Each caster of a robotic mower turns on one bent, stainless 8 mm rod, which needs two stops that stay where they are put. One stands under the flange, 15 mm across, of the plain bush in which the rod swivels, and carries the mower's weight: 104 N if all of it comes onto one caster. The other keeps the wheel in place by the inner ring of an 8 x 16 x 5 ball bearing. That ring is about 10.5 mm across, and the seal beside it must not be touched. Both work in wet grass and soil. With two casters a mower, 400,000 stops are needed a year.

One ring does both jobs, which doubles the number made with one press tool. Sintered stainless steel suits a plain ring at 400,000 a year, needs no turning and doesn't rust on the stainless rod.

It is 12 mm across and 6 mm long, with a bore of 7.92 mm, so it is pressed on 0.08 mm tight. That fit stretches the ring by 1 %, which is past its yield. With a yield of some 200 MPa, the pressure on the rod is about 80 MPa, and at a friction of 0.1 the ring holds 0.1 x 80 x 143 mm² = 1.1 kN, ten times the load.

The two ends differ. The full face goes against the bush, and its bore has a lead-in for the rod. That helps only the wheel's stop, and only to centre it: the cone ends at 8.2 mm, and from there a flat steps in to the bore, whose sharp edge is 0.08 mm too small for the rod. The bush's stop goes onto the rod's upper end with its bevelled end first, and there the bore has the same sharp edge and no cone. A second cone would only centre the rod, whose ends are drawn square and would still catch on the edge. So the rod's designer is asked for a bevel on both of them, 1 mm long and down to 7.5 mm, which leads the rod into either end of the ring; the bore stays as it is. The other end is bevelled down to 10 mm, to meet the bearing's inner ring and clear the seal. That leaves a face 1 mm wide on the ring. A bevel down to only 10.6 mm would reach some 0.05 mm a side past the ring, over the seal. Small flats beside both bevels spare the press punches a sharp edge.

The part in build123d (millimetres):

```python
"""Stem collar."""

import math
from build123d import *

COLLAR = (12, 7.92)


def shifted(corners, grow):
    """The same corners, moved outward by grow, with their radii."""
    if sum(a[0] * b[1] - b[0] * a[1] for a, b in zip(corners, corners[1:] + corners[:1])) < 0:
        corners = corners[::-1]
    points, out = [Vector(c[0], c[1]) for c in corners], []
    for k, corner in enumerate(corners):
        a, b = (points[k] - points[k - 1]).normalized(), (points[(k + 1) % len(points)] - points[k]).normalized()
        p = points[k] + Vector(a.Y + b.Y, -a.X - b.X) * (grow / (1 + a.dot(b)))
        radius = corner[2] if len(corner) > 2 else 0
        out.append((p, radius and max(radius + grow * math.copysign(1, a.cross(b).Z), 0.2), a, b))
    return out


def outline(corners, grow=0.0, z=0.0):
    """A closed wire of lines and corner arcs."""
    stops, up = [], Vector(0, 0, z)
    for p, radius, a, b in shifted(list(corners), grow):
        half = math.acos(max(-1, min(1, a.dot(b)))) / 2
        reach = radius * math.tan(half)
        stops.append((p - a * reach + up, p + (b - a).normalized() * radius * (1 / math.cos(half) - 1) + up if radius else None, p + b * reach + up))
    edges = []
    for (start, middle, end), following in zip(stops, stops[1:] + stops[:1]):
        edges += [Edge.make_three_point_arc(start, middle, end)] if middle else []
        edges.append(Edge.make_line(end, following[0]))
    return Wire(edges)


def turned(profile, x=0.0, y=0.0, at=Plane.XY):
    """A solid of revolution from corners (radius, z) or (radius, z, fillet)."""
    face = Plane.XZ.location * Face(outline(profile))
    return at.location * Pos(x, y) * Solid.revolve(face, 360, Axis.Z)


outside, bore = (d / 2 for d in COLLAR)
with BuildPart() as collar:
    add(turned([(bore, 0.3), (bore + 0.15, 0.3), (bore + 0.45, 0), (outside, 0), (outside, 5.5), (outside - 0.2, 5.5), (outside - 1, 6), (bore, 6)]))

result = collar.part
```
